Two of these form the sides of a toy car of about 130 g and join its boards. The datum is on the floor under the middle of the deck, x rearward, z up.

- Axles: 2 mm steel, turning in this part at x = −24 and 40, z = 14.5 mm.
- Floor board: z = 13 to 15.5, with 15 mm tabs centred at x = −7 and 23.
- Deck: a 90 mm disc, z = 38.5 to 41, slid in from the front. Its own slots are open to the rear and end at x = 28.
- Rear wall: x = 41.5 to 44, with a tab at z = 19 to 25.
- Drawer catch: a barb 0.8 mm deep and 3.3 mm long at x = 34.7, in a board at z = 15.5 to 18.
- Each board is 2.5 mm thick; the drawer alone is not glued. A fan turns behind x = 50.
- Quantity: 20,000 a year.

Every interface is a hole or slot through one plane, so a laser-cut sheet of 2.5 mm MDF does the whole job, and the same piece serves both sides, though one of the two then turns its unpainted face outward.

The axle holes are 2.4 mm, so a 2 mm axle turns freely in bare board. Mortises and the deck slot have 0.2 mm of play for glue. The deck slot runs in from the front edge and stops at x = 28, where it bottoms against the deck's own slot. Above it a fin rises to z = 50.5 and holds the deck from over the top.

Ahead of the fin a 27 mm quarter circle drops the plate to a low nose. The catch window is 3.4 mm long and 3.5 mm high, taller than the barb, so it still fits if the floor board sits high or low.

The lower edge at z = 11.5 leaves only 1.5 mm of board under the floor mortises. It is the weakest place until the tabs are glued.

CAD program (build123d, mm):

```python
"""Side plate. Drawn flat: its y is the height above the floor."""

import math
from build123d import *

BOARD = 2.5
PLAY = 0.2  # in slots and mortises, for the cut, the sheet's thickness and the glue
LEAD_IN = 0.4
DECK_TOP = 41
FRONT_AXLE = -24
WHEELBASE = 64
REAR_AXLE = FRONT_AXLE + WHEELBASE
MIDDLE = FRONT_AXLE + WHEELBASE / 2
OVERHANG = 7  # of a side plate beyond each axle
SIDE_BOTTOM = 11.5
FIN_TOP = 50.5
FIN_FRONT = 16
FIN_R = 1
SWEEP_R = 27  # the quarter circle from the fin down to the nose
NOSE_SLOPE = 10
CORNER_R = 3.5
LAP_X = 28  # where the slots of deck and side plate bottom on each other
RELIEF = (3.5, 0.5)
FLOOR_TOP = 15.5
TAB_L = 15
TAB_PITCH = 30
NIB = (0.8, 0.2)  # stubs of the bridges that hold a kit's boards in their sheet; the laser cuts round them
WALL_X = 41.5  # the front face of the rear wall
WALL_TAB = (19, 6)  # its lower edge and its height
BARB_X = 34.7
CATCH_L = 3.4
CATCH_H = 3.5  # takes the barb in thick or thin board, wherever the floor plate sits in its mortises
AXLE_HOLE = 2.4
TYRE_D = 29
AXLE_Z = TYRE_D / 2


def nearest(shapes, x, y):
    return shapes.sort_by_distance((x, y, 0))[0]


front, rear = FRONT_AXLE - OVERHANG, REAR_AXLE + OVERHANG
foot = (FIN_FRONT - SWEEP_R, FIN_TOP - SWEEP_R)
nose = (front, foot[1] - (foot[0] - front) * math.tan(math.radians(NOSE_SLOPE)))
with BuildPart() as plate:
    with BuildSketch() as outline:
        with BuildLine():
            Polyline(foot, nose, (front, SIDE_BOTTOM), (rear, SIDE_BOTTOM), (rear, FIN_TOP), (FIN_FRONT, FIN_TOP))
            RadiusArc((FIN_FRONT, FIN_TOP), foot, SWEEP_R)
        make_face()
        fillet([nearest(outline.vertices(), *p) for p in (nose, (front, SIDE_BOTTOM), (rear, SIDE_BOTTOM))], CORNER_R)
        fillet(outline.vertices().group_by(Axis.Y)[-1], FIN_R)
        with Locations((LAP_X, FIN_TOP)):
            Rectangle(NIB[0], 2 * NIB[1])
        with Locations((LAP_X, DECK_TOP - BOARD)):  # halving slot, on whose lower edge the deck rests
            Rectangle(LAP_X, BOARD + PLAY, align=(Align.MAX, Align.MIN), mode=Mode.SUBTRACT)
        with Locations((LAP_X, DECK_TOP)):  # relief at the slot's end
            Rectangle(RELIEF[0], 2 * RELIEF[1], align=(Align.MAX, Align.CENTER), mode=Mode.SUBTRACT)
        fillet([nearest(outline.vertices(), FIN_FRONT, DECK_TOP - BOARD / 2 + side * BOARD) for side in (-1, 1)], LEAD_IN)
        with Locations((MIDDLE, FLOOR_TOP - BOARD)), GridLocations(TAB_PITCH, 0, 2, 1):  # mortises
            Rectangle(TAB_L + PLAY, BOARD + PLAY, align=(Align.CENTER, Align.MIN), mode=Mode.SUBTRACT)
        with Locations((WALL_X + BOARD, WALL_TAB[0])):  # mortise for the rear wall
            Rectangle(BOARD + PLAY, WALL_TAB[1] + PLAY, align=(Align.MAX, Align.MIN), mode=Mode.SUBTRACT)
        with Locations((BARB_X, FLOOR_TOP + (BOARD + PLAY) / 2)):  # catch for the drawer's barb
            Rectangle(CATCH_L, CATCH_H, mode=Mode.SUBTRACT)
        with Locations((FRONT_AXLE, AXLE_Z), (REAR_AXLE, AXLE_Z)):  # the axles' bearings
            Circle(AXLE_HOLE / 2, mode=Mode.SUBTRACT)
    extrude(amount=BOARD)

result = plate.part
```
